Between a height adjuster and a sliding cradle for a solder needle sits one small block. Datum: the soldering iron's axis, z = 0 at its tip.
- Shelf above: flat underside at z 69.5; an M3 height screw comes down at x -38, y 0
- Rod: 5 mm dowel at x -30, y 0, fixed in this block and sliding in the shelf
- Cradle: lies against the block's rear face at y 8 and its underside at z 55, and slides 1 mm each way along x
- Cradle's slot: centred at x -35.5, z 59, for an M2.5 locking screw worked from the front, with a nut behind
- Cradle's side screw: pushes on the block's right face, x -25.5, at y 5.5, z 60
- Load: 10 N at the tip
- 300 a year

Three holes from two directions must miss each other in a block 14.5 mm high, so this is a milled part in 6061-T6, with plain faces for the cradle to slide on. It measures 16.5 x 15 x 14.5 mm.

The rod's hole is reamed to 4.98 mm, 9.5 mm deep, so the dowel is pressed in and needs no screw. The load gives 10 x 65 = 650 N mm there, and 650 / (5 x 9.5² / 6) = 9 MPa on the hole's wall.

The height screw's M3 thread is 6 mm deep. Its drill point ends about 1.6 mm above the cross hole for the locking screw, and that hole passes the rod's hole with a similar wall.

The locking screw's head is sunk 2.5 mm into the front face, flush, so it stays out of the way of the other adjusters.

The model, in build123d:

```python
"""Angle block."""

from build123d import *

CUT = Mode.SUBTRACT
PITCH = {2.5: 0.45, 3: 0.5, 4: 0.7, 5: 0.8, 6: 1, 8: 1.25}
CLEAR = {2.5: 2.9, 3: 3.4, 4: 4.5, 5: 5.5, 6: 6.6, 8: 9}
CAP_HEAD = {2.5: 4.5, 3: 5.5, 4: 7, 5: 8.5, 6: 10, 8: 13}  # ISO 4762
LEAD_IN = 0.4
TIGHT = 0.02
SHELF_Z = (69.5, 74.5)
JACK_SCREW = (-38, 0)
ROD_X = -30
ROD_D = 5
ROD_SEAT = 9.5
ANGLE_BLOCK_X, ANGLE_BLOCK_Y, ANGLE_BLOCK_Z, ANGLE_SCREW = (-42, -25.5), (-7, 8), (55, SHELF_Z[0]), (-35.5, 59)
ACROSS = {"x": Plane.YZ, "y": Plane.XZ, "z": Plane.XY}


def way(face):
    """The unit vector of "+x", "-y" and so on."""
    return Vector(*[(a == face[1]) * (1 if face[0] == "+" else -1) for a in "xyz"])


def outline(*corners):
    """A polygon; a third number rounds that corner."""
    with BuildSketch() as sketch:
        Polygon(*[c[:2] for c in corners], align=None)
        for c in corners:
            if len(c) > 2 and c[2]:
                fillet(sketch.vertices().sort_by_distance((c[0], c[1], 0))[0], c[2])
    return sketch.sketch


def rect(a, b, r=0):
    return outline((a[0], b[0], r), (a[1], b[0], r), (a[1], b[1], r), (a[0], b[1], r))


def pad(axis, span, sketch, mode=Mode.ADD, frame=Location()):
    """Extrudes a sketch, drawn in the two other coordinates, over a span of the axis."""
    plane = ACROSS[axis].offset(-span[0] if axis == "y" else span[0])
    along = (frame * Pos(way("+" + axis))).position - frame.position
    extrude(frame * (plane * sketch), amount=span[1] - span[0], dir=along, mode=mode)


def spin(*profile, mode=Mode.ADD):
    """Revolves (diameter, z) corners about z."""
    revolve(Plane.XZ * outline(*[(d / 2, z) for d, z in profile]), Axis.Z, mode=mode)


def on(face, level, points, frame=Location()):
    """Seats on a face such as "+z": their z axes look out of the metal."""
    k = "xyz".index(face[1])
    return [frame * Plane((*p[:k], level, *p[k:]), x_dir=way("+y" if k == 0 else "+x"), z_dir=way(face)).location for p in points]


def hole(seats, d, depth, kind="drill", blind=False, counterbore=None, countersink=0):
    """Drilled, tapped, reamed or bored holes. Blind tapped and reamed holes end in the drill's point."""
    mouth = [(d, 0)]
    if counterbore:
        mouth = [(counterbore[0], 0), (counterbore[0], -counterbore[1]), (d, -counterbore[1])]
    elif countersink or kind in ("ream", "bore"):
        wide = countersink or d + 2 * LEAD_IN
        mouth = [(wide, 0), (d, (d - wide) / 2)]
    floor = [(d, -depth), (0, -depth)]
    if blind and kind != "bore":
        core, more = (d - PITCH[d], 2 * PITCH[d]) if kind == "tap" else (round(d - 0.2, 1), 0.6) if kind == "ream" else (d, 0)
        floor = [(d, -depth), *([(core, -depth), (core, -depth - more)] if more else []), (0, -depth - more - 0.18 * core)]
    with BuildPart() as tool:
        spin((0, 0), *mouth, *floor)
    with Locations(*seats):
        add(tool.part, mode=CUT)


def tap(seats, m, depth, blind=True):
    hole(seats, m, depth, "tap", blind)


def clear(seats, m, depth, sunk=0, flat=False):
    """Clearance holes; sunk: depth of the counterbore for a cap screw; flat: countersunk for ISO 10642."""
    hole(seats, CLEAR[m], depth, counterbore=(CAP_HEAD[m] + 0.5, sunk) if sunk else None, countersink=2.24 * m * flat)


with BuildPart() as body:
    pad("y", ANGLE_BLOCK_Y, rect(ANGLE_BLOCK_X, ANGLE_BLOCK_Z, 1))
    hole(on("+z", ANGLE_BLOCK_Z[1], [(ROD_X, 0)]), ROD_D - TIGHT, ROD_SEAT, "ream", blind=True)
    tap(on("+z", ANGLE_BLOCK_Z[1], [JACK_SCREW]), 3, 6)
    clear(on("-y", ANGLE_BLOCK_Y[0], [ANGLE_SCREW]), 2.5, ANGLE_BLOCK_Y[1] - ANGLE_BLOCK_Y[0], sunk=2.5)

result = body.part
```
